Body of a robot's small wrist joint: it holds motor, gear and bearings, and sits by the port on its side on the output flange of the joint before. Origin: joint axis z crosses port axis x.

- On z: front ring's spigot Ø64, from the nose's edge at −44.5 to −41.5; roller bearing Ø64, −41.5 to −32.5; gear ring Ø50, −13 to −7; shaft seal Ø21, −7 to −4; ball bearing Ø24, −2.8 to 2.2, on a 0.7 mm spring washer; stator Ø50, 6.5 to 14.5, windings 4 mm longer each way; bearing plate Ø64.8, seated at 13.5, with a notch toward the port for the wires, 16 mm wide, from 23 mm off the axis outward.
- M3 screws, angles from x: eight on Ø57 through front ring and roller bearing, every 45° from 22.5°; six on Ø44 for the gear ring, every 60° from 0°; four on Ø57 for the plate, at 45°, 135°, 211° and 285°.
- Ball bearing true to gear ring within 0.015 mm.
- Port face at x = 49: takes a Ø65 flange, 6 mm deep, and ten M3 screws on Ø56, every 30° except toward ±z. An M3 locating screw goes in through the port's rim from +z, 3 mm behind the face.
- Four wires pass from the port's centre to the rear.
- Fitters work on the plate's deck, z = 27.5; a cap closes the rear.
- 54 N m peak, knocks, IP54.
- 2,400 a year.

A T-shaped shell with ribs and a wire passage would be mostly chips if milled from solid. At 2,400 a year a permanent mould pays, so it is a gravity die casting in A356, machined only where something fits.

The bores step inward from both ends to an 8.5 mm web between gear and motor. Roller bearing and gear ring seats open to the nose; the ball bearing's is back-bored through the seal's hole in the same chucking, to stay true.

The barrel is Ø70 at the nose, with 3 mm of wall round the bearing. Behind the port's recess, pockets 7 to 14 mm deep leave ribs from 3 mm, with 2° of draft. One passage is open toward the rear for the wires, and leaves 3 mm over the stator's bore.

The rear rim slants by 13°. Beside the port it stands at about 38 mm, above the port's barrel; opposite, it drops to 22 mm, below the deck, where fitters can reach in.

The model, in FreeCAD:

```python
"""Housing 14."""

import math
import FreeCAD as App
import Part
from FreeCAD import Vector

PITCH = {3: 0.5}
CLEARANCE = {3: 3.4}
WASHER = {3: (6, 0.5)}  # captive under the hexagon heads, bridges the keyhole's slot: across, thick
BOND = 0.05  # on the diameter of a bonded seat
LEAD_IN = 0.4
STOCK = 1  # on the machined faces of castings
CAST_DRAFT = 2
LIP = 1  # a keyhole flange stands so far out of its port
LOCATING_SCREW = (3, 8)
SPOT_FACE = (6.4, 0.4)  # under the locating screw: across, deep
TOLERANCE = 1e-7  # of the cuts and joins on the blended skin

# Coupling: a port's recess and the keyhole flange in it
coupling_d, spigot, depth, coupling_pcd = 70, 65, 6, 56
places = 12  # round the circle; the two on the x axis have no screw
coupling_screw = (3, 12)
rib = 3
coupling_angles = [360 * k / places for k in range(places) if 2 * k % places]
coupling_engaged = coupling_screw[1] - depth - LIP - WASHER[coupling_screw[0]][1]

PORT_HUB, PORT_RING, POCKET_DEPTH = 0.15, 0.32, 0.22  # a port's two rings and its pockets, in port diameters
WINDING_GAP = 1.2  # under the bearing plate
PLATE_LIP = 1.2  # before the rear bearing
RETAINER_ROOM = 1.6
REGISTER = (0.2, 5)  # of the bearing plate: under the housing's cavity by, long
BEARING_BOSS = 1  # the output bearing's seat for the flexspline
SLANT = 13  # of the rear rim
SWELL = 0.7  # of the barrel behind the crease
CREASE_RUN = 1.3  # the crease starts at least so far before the port's blend, and runs out into it
RIM_LIP = (0.5, 3)  # round the rear rim: proud of the barrel by, wide

# Shaft bearing, seal and bearing plate
core_bearing = (24, 5)  # outside, wide
core_seal = 21  # outside
plate_screws = (45, 135, 211, 285)  # unevenly spaced, so that the plate goes on one way only

# Strain wave cup set
gear_d, gear_pcd, gear_screws, gear_screw = 50, 44, 6, (3, 12)
cup = 24.5  # from the flexspline's boss to the circular spline's back

# Frameless 48 V motor
motor_d, stack, motor_rim = 50, 8, 1.6
winding = 4  # beyond each end of the stack

# Joint. Origin where the port's axis crosses the joint's; z to the cap, x to the port
port = 49  # to the port's face
nose = 44.5  # to the housing's front edge
rim, top, cavity, blend = 30, 60, 65, 5
front_ring = (4, 3)  # wide, spigot
bearing = (64, 9, 57, 8)  # crossed rollers: outside, wide, screw circle, screws
ring_screw = (3, 20)
web = 8.5
overlap = 1  # of the bearing plate's skirt over the stator
plate_pcd, plate_screw = 57, (3, 16)

r = coupling_d / 2
rim_r = r + SWELL + RIM_LIP[0]
ring_face = -nose - front_ring[0]
bearing_face = -nose + front_ring[1]
bearing_seat = bearing_face + bearing[1]
web_front = bearing_seat + BEARING_BOSS + cup
web_back = web_front + web
stator_seat = web_back + 1 + winding
stator_end = stator_seat + stack
plate_seat = stator_end - overlap
register = cavity - REGISTER[0]
plate_under = stator_end + winding + WINDING_GAP
rear_bearing = plate_under + PLATE_LIP
retainer_seat = rear_bearing + core_bearing[1]
plate_top = retainer_seat + RETAINER_ROOM
plate_sunk = plate_screw[0] + 0.2  # the small plates' screws lie under the brake and the read head
plate_engaged = plate_screw[1] - (plate_top - plate_sunk - plate_seat)
ring_sunk = ring_screw[0] + 0.2
ring_engaged = ring_screw[1] - (bearing_seat - ring_face - ring_sunk)
channel = motor_d / 2 + 3  # floor of the wire channel in the port

# x along the joint's axis, z out of the port
port_plane = App.Placement(Vector(port, 0, 0), App.Rotation(Vector(1, 0, 1), 180))


def rim_plane(rise=0.0):
    return App.Placement(Vector(0, 0, rim + rise), App.Rotation(Vector(0, 1, 0), -SLANT))


def slope(degrees):
    return math.tan(math.radians(degrees))


def evenly(count, start=0.0):
    return [start + 360 * k / count for k in range(count)]


def on_circle(radius, angles, z, under=False):
    """Places on a face that looks up, or down."""
    spots = []
    for a in angles:
        turn = App.Rotation(Vector(0, 0, 1), a)
        flip = App.Rotation(Vector(1, 0, 0), 180 if under else 0)
        spots.append(App.Placement(turn.multVec(Vector(radius, 0, z)), turn * flip))
    return spots


def turned(*corners):
    """Round piece from the corners (r, z) or (r, z, chamfer) of its half section."""
    points = []
    for k, (x, z, *edge) in enumerate(corners):
        here = Vector(x, 0, z)
        if edge:
            for n in (k - 1, k + 1):
                other = corners[n % len(corners)]
                points.append(here + (Vector(other[0], 0, other[1]) - here).normalize() * edge[0])
        else:
            points.append(here)
    face = Part.Face(Part.makePolygon(points + [points[0]]))
    return face.revolve(Vector(0, 0, 0), Vector(0, 0, 1), 360)


def thread_depth(m, engaged):
    return round(engaged + 1.5 * PITCH[m] + 0.1, 1)


def drill_depth(m, engaged):
    return round(thread_depth(m, engaged) + 1.5 * PITCH[m] + 0.1, 1)


def tapped(at, m, engaged):
    core, thread, drill = (m - PITCH[m]) / 2, thread_depth(m, engaged), drill_depth(m, engaged)
    hole = turned((0, 0), (m / 2, 0), (m / 2, -thread), (core, -thread), (core, -drill), (0, -drill - core * slope(20)))
    return [hole.transformed(place.toMatrix()) for place in at]


def drilled(at, d, deep):
    hole = Part.makeCylinder(d / 2, deep, Vector(0, 0, -deep))
    return [hole.transformed(place.toMatrix()) for place in at]


def port_holes():
    """Threads for the coupling screws, and the locating screw's hole."""
    screws = [port_plane * at for at in on_circle(coupling_pcd / 2, coupling_angles, -depth)]
    side = [App.Placement(Vector(port - depth / 2, 0, coupling_d / 2 + 1), App.Rotation())]
    return (tapped(screws, coupling_screw[0], coupling_engaged)
            + drilled(side, SPOT_FACE[0], 1 + SPOT_FACE[1])
            + drilled(side, CLEARANCE[LOCATING_SCREW[0]], 2 + (coupling_d - spigot) / 2))


def barrel(radius, bottom=-2 * nose, height=4 * nose):
    """Cylinder on the joint's axis, with its seam away from the port."""
    return Part.makeCylinder(radius, height, Vector(0, 0, bottom)).rotated(Vector(0, 0, 0), Vector(0, 0, 1), 180)


def ellipse(a, b, place):
    curve = Part.Ellipse(Vector(-a, 0, 0), Vector(0, -b, 0), Vector(0, 0, 0))
    return Part.Wire([curve.toShape()]).transformed(place.toMatrix())


def housing_skin():
    """The T: a nose, a barrel that swells behind a saddle-shaped crease and ends in a lip, and the port blended into it."""
    ramp = 0.35
    crease, swing = -max(nose - 1, r + blend + CREASE_RUN), 0.2 * coupling_d
    saddle = Part.makeLoft([
        ellipse(r + ramp * (z - crease), r + ramp * (z - crease - swing), App.Placement(Vector(0, 0, z), App.Rotation()))
        for z in (crease - 6, crease + swing + 8)], True, True)
    step = barrel(r + SWELL + 0.2, crease - 5, swing + 12).cut([saddle], TOLERANCE).cut([barrel(r)], TOLERANCE)

    sections = []
    for rise in (-2 * RIM_LIP[1], 2 * STOCK):
        radius = rim_r + ramp * (rise + RIM_LIP[1])
        sections.append(ellipse(radius / math.cos(math.radians(SLANT)), radius, rim_plane(rise)))
    lip = Part.makeLoft(sections, True, True).common([barrel(rim_r)], TOLERANCE)

    # the port's seam, and with it the blend's, lies away from the lip
    branch = Part.makeCylinder(r, port, Vector(0, 0, 0), Vector(1, 0, 0)).rotated(Vector(0, 0, 0), Vector(1, 0, 0), 180)
    skin = barrel(r + SWELL).fuse([branch], TOLERANCE).removeSplitter()
    skin = skin.makeFillet(blend, [e for e in skin.Edges if not isinstance(e.Curve, (Part.Circle, Part.Line))])
    skin = skin.fuse([lip], TOLERANCE)
    front = Part.makeBox(4 * r, 4 * r, 4 * r, Vector(-2 * r, -2 * r, -nose - 4 * r))
    rear = Part.makeBox(4 * r, 4 * r, 4 * r, Vector(-2 * r, -2 * r, 0)).transformed(rim_plane().toMatrix())
    return skin.cut([front], TOLERANCE).cut([rear], TOLERANCE).cut([step], TOLERANCE)


def housing_bore():
    """The turned inside, as corners from the front edge to the rear."""
    seat, gear, stator = bearing[0] / 2, gear_d / 2, (motor_d + BOND) / 2
    seal, ball, room = core_seal / 2, core_bearing[0] / 2, motor_d / 2 - motor_rim + 0.6
    shoulder = web_back - core_bearing[1]
    return [(seat + LEAD_IN, -nose), (seat, -nose + LEAD_IN), (seat, bearing_seat), (gear, bearing_seat, LEAD_IN), (gear, web_front),
            (seal, web_front, LEAD_IN), (seal, shoulder), (ball, shoulder), (ball, web_back, LEAD_IN), (room, web_back), (room, stator_seat),
            (stator, stator_seat), (stator, plate_seat, LEAD_IN), (register / 2, plate_seat), (register / 2, plate_seat + REGISTER[1]),
            (cavity / 2, plate_seat + REGISTER[1] + LEAD_IN), (cavity / 2, top)]


def corner(angle, side, gap, radius, off_line, off_circle):
    """Rounding between a rib's flank and a circle: its points on the flank, halfway and on the circle."""
    a = math.radians(angle)
    along, across = Vector(math.cos(a), math.sin(a), 0), Vector(-math.sin(a), math.cos(a), 0) * side
    reach, away = radius + off_circle, gap + off_line
    centre = along * math.sqrt(reach ** 2 - away ** 2) + across * away
    flank = centre - across * off_line
    rim_point = centre * (radius / reach)
    middle = centre + (flank + rim_point - centre * 2).normalize() * abs(off_line)
    return flank, middle, rim_point


def outline(start, end, gaps, inner, outer, edge, inset, z, keyhole=False):
    """Cell between two ribs and two circles; a keyhole takes in the whole inner circle."""
    if keyhole:
        near = (inner - inset, -edge - inset, edge + inset)
    else:
        near = (inner + inset, edge - inset, edge - inset)
    far = (outer - inset, edge - inset, inset - edge)
    a = corner(start, 1, gaps[0] + inset, *near)
    b = corner(start, 1, gaps[0] + inset, *far)
    c = corner(end, -1, gaps[1] + inset, *far)
    d = corner(end, -1, gaps[1] + inset, *near)
    half = math.radians((start + end) / 2)
    middle = Vector(math.cos(half), math.sin(half), 0)
    curves = [
        Part.Arc(a[2], a[1], a[0]),
        Part.LineSegment(a[0], b[0]),
        Part.Arc(b[0], b[1], b[2]),
        Part.Arc(b[2], middle * far[0], c[2]),
        Part.Arc(c[2], c[1], c[0]),
        Part.LineSegment(c[0], d[0]),
        Part.Arc(d[0], d[1], d[2]),
        Part.Arc(d[2], middle * (-near[0] if keyhole else near[0]), a[2]),
    ]
    return Part.Wire([curve.toShape() for curve in curves]).translated(Vector(0, 0, z))


def drafted(deep, *shape, keyhole=False):
    floor = STOCK - depth
    wires = [outline(*shape, 0, floor, keyhole),
             outline(*shape, deep * slope(CAST_DRAFT), floor - deep, keyhole)]
    return Part.makeLoft(wires, True, True).transformed(port_plane.toMatrix())


def port_pockets():
    """The room between the port's ribs and rings, and the wire channel that leads from its centre toward the cap."""
    hub, ring, wedge = PORT_HUB * coupling_d, PORT_RING * coupling_d, 360 / places
    deep = POCKET_DEPTH * coupling_d
    cells = []
    for a in evenly(places):
        gaps = [coupling_screw[0] + 0.25 if side % 360 in coupling_angles else rib / 2 for side in (a, a + wedge)]
        cells.append(drafted(deep, a, a + wedge, gaps, ring + rib, spigot / 2 - STOCK - 0.3, 0.45 * rib))
    for a in evenly(places)[1:-1]:
        cells.append(drafted(deep, a, a + wedge, (rib / 2, rib / 2), hub + rib, ring, 0.45 * rib))
    outside = barrel(r + SWELL)
    pockets = [cell.cut([outside], TOLERANCE) for cell in cells]
    way = drafted(port + STOCK - depth - channel, -wedge, wedge, (rib / 2, rib / 2), hub, ring, 0.6 * rib, keyhole=True)
    return pockets + [way]


def ring_angles():
    return evenly(bearing[3], 180 / bearing[3])


def make_housing():
    housing = housing_skin()
    housing = housing.cut([turned((0, -nose), *housing_bore(), (0, top))], TOLERANCE)
    recess = turned((0, 0), (spigot / 2 + LEAD_IN, 0), (spigot / 2, -LEAD_IN), (spigot / 2, -depth), (0, -depth))
    housing = housing.cut([recess.transformed(port_plane.toMatrix())], TOLERANCE)
    housing = housing.cut(port_pockets(), TOLERANCE)
    holes = port_holes()
    holes += tapped(on_circle(bearing[2] / 2, ring_angles(), bearing_seat, under=True), ring_screw[0], ring_engaged)
    holes += drilled(on_circle(gear_pcd / 2, evenly(gear_screws), web_back), gear_screw[0], web)
    holes += tapped(on_circle(plate_pcd / 2, plate_screws, plate_seat), plate_screw[0], plate_engaged)
    return housing.cut(holes, TOLERANCE)


result = make_housing()
Part.show(result)
```
